This is the chassis plate of a solar toy car; 200 are needed a year. Datum: rear axle centre, x forward, y left, z up.

- Top face at z = 8.
- Two axle bearers, 128 (y) x 14 mm with 2.5 mm corners, at x = 0 and 180; their top faces lie at z = 5.5 and must stay parallel.
- Motor can 31 mm across, front edge radius 1, axis along y at x = 29.5, z = 23; front face at y = -59, body running 24 mm inward. Tape 0.18 mm thick covers it from 11 mm back. The plate sets its height and end position.
- Four upright M3 roof screws at x = -13.25 and 197.5, y = ±62.
- Snap-in switch from below at (76.5, -22.5): cut-out 13.7 (y) x 8.5 mm, wall 1.8 mm.
- A pulley turns beyond y = -68.8.
- Load: 50 N down at (90, 0) or on the switch.
- Dry use, changing humidity; light weight matters.

The plate needs several depths, so I rout it from 3 mm MDF rather than laser-cut it. Every pocket opens on the underside, which keeps bearers, motor and holes in one set-up.

At 228 x 136 mm it carries all four screws and stays 0.8 mm clear of the pulley. With 50 N at the switch, the 116 mm of full-thickness board sees 2,200 / 174 = 12.6 MPa, about half of what thin MDF bears.

Closed housings 0.5 mm deep, with 0.2 mm of play, hold the bearers parallel. The can rests on the edges of an 8 mm slot, which puts its axis 15 mm above the top face; the slot's end stops its rounded front edge. Further back the slot widens to 9.3 mm, so the taped part lies level.

A 1.2 mm recess thins the board to the switch's 1.8 mm. Round reliefs clear the corners of the switch body, which a router cutter would otherwise leave filled. Screw holes are 3.2 mm.

The model, in CadQuery:

```python
"""Deck. Here z = 0 is its underside, 5 mm above the rear axle's centre; x and y are the brief's.
DECK_Z and DECK_TOP count from the floor, 25 mm below that centre."""

import math
import cadquery as cq

WHEELBASE = 180
AXLES = (0, WHEELBASE)
SHOULDER_Y = 68  # a shoulder near each end of an axle, from the car's middle; wheel hubs and axle pulley are pressed home against it
END_PLAY = 1  # left between an axle's shoulders and the flanges of its two bearing tubes, which seat on the bearer's ends
TUBE_FLANGE_T = 3.5
BEARER_L = 2 * (SHOULDER_Y - TUBE_FLANGE_T) - END_PLAY
BEARER_W = 14
BEARER_CORNER = 2.5
HOUSING_PLAY, HOUSING_DEPTH = 0.2, 0.5  # in the deck's underside, closed all round
HOUSING_L, HOUSING_W = BEARER_L + HOUSING_PLAY, BEARER_W + HOUSING_PLAY
DECK_L = 228
DECK_W = 136
DECK_T = 3
DECK_NOSE = 207
DECK_Z = 30  # underside
DECK_TOP = DECK_Z + DECK_T
DECK_HOLE = 3.2
MOTOR_D = 31
MOTOR_X = 29.5
MOTOR_Y = -59  # front face
SEAT_W = 8  # the can lies on the two edges of this slot in the deck, which sets the belt's tension
MOTOR_RISE = math.sqrt(MOTOR_D ** 2 - SEAT_W ** 2) / 2
CAN_EDGE = 1
TAPE_T = 0.18
SEAT_STOP = CAN_EDGE - math.sqrt(CAN_EDGE ** 2 - (CAN_EDGE + MOTOR_RISE - MOTOR_D / 2) ** 2)  # the can's rounded edge stops here, with the belt grooves of motor pulley and axle pulley in line
SEAT_STEP, SEAT_END, SEAT_CORNER = 9.5, 25, 1
SEAT_TAPE_W = 2 * math.sqrt((MOTOR_D / 2 + TAPE_T) ** 2 - MOTOR_RISE ** 2)  # wider behind the step, so that the taped end lies level
SEAT_SLOTS = [(MOTOR_Y + (start + SEAT_END) / 2, width, SEAT_END - start) for start, width in ((SEAT_STOP, SEAT_W), (SEAT_STEP, SEAT_TAPE_W))]
NUT_H = 2.4
PAN_D = 5.6
NOSE_SCREW_X = 197.5
WASHER_T = 0.8
PANEL_L = 228
PANEL_W = 137
PANEL_T = 0.8
REAR_SLOPE = 14
NOSE_SLOPE = 9
REAR_FLAT = 58
SAG_R = 1000
SAG_TURN = REAR_SLOPE - NOSE_SLOPE
SAG_L = SAG_R * math.radians(SAG_TURN)
EYELET_INSET = 6.5
EYELET_Y = PANEL_W / 2 - EYELET_INSET
EYELET_ROLL = 0.6
SWITCH_X, SWITCH_Y = 76.5, -22.5
SWITCH_CUT_L, SWITCH_CUT_W = 13.7, 8.5
SWITCH_WALL = 1.8
SWITCH_RECESS_L, SWITCH_RECESS_W, SWITCH_RECESS_R = 20, 15, 2
CORNER_RELIEF_D, CORNER_RELIEF_IN = 2, 0.6


def station(s):
    """The place on the panel's face at s from its rear edge: a flat, the sag, and a flat again."""
    turn = min(max(s - REAR_FLAT, 0), SAG_L) / SAG_R
    on_sag = cq.Location(
        cq.Vector(min(s, REAR_FLAT) + SAG_R * math.sin(turn), 0, SAG_R * (1 - math.cos(turn))),
        cq.Vector(0, 1, 0),
        -math.degrees(turn),
    )
    return on_sag * cq.Location(cq.Vector(max(s - REAR_FLAT - SAG_L, 0), 0, 0))


def under_eyelet(slope):
    """From the panel's face down to the level nut that carries the low side of a sloping eyelet."""
    return (PANEL_T + EYELET_ROLL) / math.cos(math.radians(slope)) + PAN_D / 2 * math.tan(math.radians(slope))


SIDES = (-EYELET_Y, EYELET_Y)
NOSE_EYELET_Z = DECK_TOP + WASHER_T + NUT_H + under_eyelet(NOSE_SLOPE)
PANEL = cq.Location(cq.Vector(NOSE_SCREW_X, 0, NOSE_EYELET_Z), cq.Vector(0, 1, 0), NOSE_SLOPE) * station(PANEL_L - EYELET_INSET).inverse
POST_X = (PANEL * station(EYELET_INSET)).toTuple()[0][0]
CORNERS = [(x, y) for x in (POST_X, NOSE_SCREW_X) for y in SIDES]
CORNER_RELIEFS = [(x * (SWITCH_CUT_W / 2 - CORNER_RELIEF_IN), y * (SWITCH_CUT_L / 2 - CORNER_RELIEF_IN)) for x in (-1, 1) for y in (-1, 1)]


def rounded_block(points, width, length, corner, height):
    """Blocks with rounded upright edges, standing on the deck's underside."""
    return cq.Workplane("XY").pushPoints(points).rect(width, length).extrude(height).edges("|Z").fillet(corner)


deck = cq.Workplane("XY", origin=(DECK_NOSE - DECK_L / 2, 0, 0)).box(DECK_L, DECK_W, DECK_T, centered=(True, True, False))
deck = deck.cut(cq.Workplane("XY").pushPoints(CORNERS).circle(DECK_HOLE / 2).extrude(DECK_T))

# housings keep the bearers parallel and centred
deck = deck.cut(rounded_block([(x, 0) for x in AXLES], HOUSING_W, HOUSING_L, BEARER_CORNER, HOUSING_DEPTH))

# motor seat
for y, width, length in SEAT_SLOTS:
    deck = deck.cut(rounded_block([(MOTOR_X, y)], width, length, SEAT_CORNER, DECK_T))

# thins the board to what the switch can grip
deck = deck.cut(rounded_block([(SWITCH_X, SWITCH_Y)], SWITCH_RECESS_W, SWITCH_RECESS_L, SWITCH_RECESS_R, DECK_T - SWITCH_WALL))

switch_cut = (
    cq.Workplane("XY", origin=(SWITCH_X, SWITCH_Y, 0))
    .rect(SWITCH_CUT_W, SWITCH_CUT_L)
    .extrude(DECK_T)
    .pushPoints(CORNER_RELIEFS)
    .circle(CORNER_RELIEF_D / 2)
    .extrude(DECK_T)
)
deck = deck.cut(switch_cut)

result = deck
```
